A 350 W server processor is cooled by air through fins. This part takes the heat from its lid and passes it to the fins and to four heat pipes.

Datum: the centre of the processor's lid, y along the air flow.
- The lid is 48.5 mm in x and 69.5 mm in y, and bears on the underside.
- On top, soldered: a fin stack 46.8 × 118 mm in the middle, and two of 13.8 × 84 mm centred at x ±31.5.
- The pipes are flattened to 8 × 3 mm, 106 mm long with round ends, and must touch both this part and the fins.
- Four screws with 5 mm shoulders pass through at x ±31, y ±51. A spring 8.8 mm across presses on the top round each, with about 215 N.
- Two 3 mm pilot pins stand at x 22.5, y ±54, under the middle fins. They end 3.5 mm above the lid's top.
- Room: 92 mm in x, 138 mm in y.
- Air at 35 °C, no liquid. 3,000 a year.

The heat enters over 69.5 mm of length and has to leave over 118 mm, so conduction decides the material: copper. I mill it from plate and nickel-plate it against tarnish. Grooves, holes and outline are cut in one set-up. The underside is finished in a second, because it must lie flat on the lid.

The plate is 78 × 118 mm, as long as the middle fins and wide enough for the screws. It is 4.5 mm thick. Four grooves 3 mm deep take the pipes flush with the top, so the fins solder to pipes and plate alike, and 1.5 mm of copper remains between pipe and lid.

The grooves are 8.1 mm wide at 10 mm pitch. All four then lie over the lid, with 1.9 mm webs between them. Their ends are round, as the cutter leaves them and as the pipes are.

Screw holes of 5.3 mm and pilot holes of 3.3 mm give 0.3 mm of play, so the plate can settle on the lid.

The part in FreeCAD (millimetres):

```python
"""Sink base."""

import FreeCAD as App
import Part
from FreeCAD import Vector

SIDES = (-1, 1)


def row(first, pitch, count):
    return [first + pitch * k for k in range(count)]


PLAY = 0.3  # in fits between cut pieces
PLATE = (78, 118)
SINK_POSTS = [(s * 31, t * 51) for s in SIDES for t in SIDES]
PILOTS = [(22.5, s * 54) for s in SIDES]
PILOT_D = 3
SINK_T = 4.5
SINK_R = 3
SINK_HOLE = 5.3
PIPE, PIPE_X, GROOVE_W = (8, 106, 3), row(-15, 10, 4), 8.1


def groove(x):
    r = GROOVE_W / 2
    h = (PIPE[1] + 0.1) / 2 - r
    z = SINK_T - PIPE[2]
    a, b = Vector(x - r, -h, z), Vector(x - r, h, z)
    c, d = Vector(x + r, h, z), Vector(x + r, -h, z)
    outline = Part.Wire([
        Part.LineSegment(a, b).toShape(),
        Part.Arc(b, Vector(x, h + r, z), c).toShape(),
        Part.LineSegment(c, d).toShape(),
        Part.Arc(d, Vector(x, -h - r, z), a).toShape(),
    ])
    return Part.Face(outline).extrude(Vector(0, 0, PIPE[2]))


def hole(x, y, diameter):
    return Part.makeCylinder(diameter / 2, SINK_T, Vector(x, y, 0))


base = Part.makeBox(*PLATE, SINK_T, Vector(-PLATE[0] / 2, -PLATE[1] / 2, 0))
upright = [e for e in base.Edges if e.BoundBox.ZLength > SINK_T / 2]
base = base.makeFillet(SINK_R, upright)

cuts = [groove(x) for x in PIPE_X]
cuts += [hole(x, y, SINK_HOLE) for x, y in SINK_POSTS]
cuts += [hole(x, y, PILOT_D + PLAY) for x, y in PILOTS]
base = base.cut(cuts)

result = base
Part.show(result)
```
